A gear housing has a second motor seat that stays empty. Something must close it, keep semi-fluid grease in, and come off for a look at the gear mesh.

Measured from the centre of the seat's flat face:
- Pilot bore 50, 4.5 deep. A 46 x 2 O-ring lies on its floor and should be squeezed to 1.5.
- Four M5 threads on a 70 circle at 45°, 10.5 deep.
- The flat face reaches at least 30 from the centre on every side.
- A cable passes close by: nothing, screw heads included, may stand more than 7 off the face.

There is no load beyond the O-ring's push and splashing grease. Yearly need: 200.

The 7 mm of room settles the thickness. A 4 mm plate with M5 button heads, 2.75 high, stands 6.75 off the face. M5 x 12 screws then reach 8 into the 10.5 mm threads.

A spigot 49.96 across and 3 long enters the pilot bore. It leaves 4.5 - 3 = 1.5 mm for the 2 mm cord, so the plate seats metal to metal and the squeeze doesn't depend on how hard the screws are pulled. A flat plate with a gasket would lack that stop.

I mill it from 6061 bar, spigot side first, so spigot and sealing face come from one clamping. The outline is 60 square with 4 mm corners, so it stays within the flat face. The 5.5 holes keep 2.5 of metal to the edges. The spigot's end has a 0.5 chamfer to lead it into the bore.

The part in OpenSCAD (millimetres):

```openscad
// Seat cover. Shuts the motor seat that the unit doesn't use; the mesh is checked through it.
//
// The centre of the seat's flat face is at X 60, Y 76, Z 0, and +X points out of the housing.

$fn = 192;

LEAD_IN = 0.5;
SLIP = 0.04;
CLEARANCE = 5.5;  // M5
MOTOR_X = 60;
MOTOR_Y = 76;
SEAT_COVER_T = 4;
SERVO_W = 60;
SERVO_PILOT = 50;
SERVO_PCD = 70;
SERVO_PILOT_L = 3;
CORNER_R = 4;
eps = 0.01;

// Like holes, evenly spaced on a circle of diameter d.
module bolt_circle(d, count, start = 0) {
    for (k = [0 : count - 1])
        rotate(start + 360 * k / count)
            translate([d / 2, 0])
                children();
}

module seat_cover_outline() {
    difference() {
        offset(r = CORNER_R)
            square(SERVO_W - 2 * CORNER_R, center = true);
        // housing screws
        bolt_circle(SERVO_PCD, 4, 45)
            circle(d = CLEARANCE);
    }
}

// The pilot goes down from Z 0, with a lead-in at its end.
module pilot() {
    r = (SERVO_PILOT - SLIP) / 2;
    rotate_extrude()
        polygon([
            [0, -SERVO_PILOT_L],
            [r - LEAD_IN, -SERVO_PILOT_L],
            [r, -SERVO_PILOT_L + LEAD_IN],
            [r, eps],
            [0, eps]
        ]);
}

translate([MOTOR_X, MOTOR_Y, 0])
    rotate([90, 0, 90])
        union() {
            linear_extrude(SEAT_COVER_T)
                seat_cover_outline();
            pilot();
        }
```
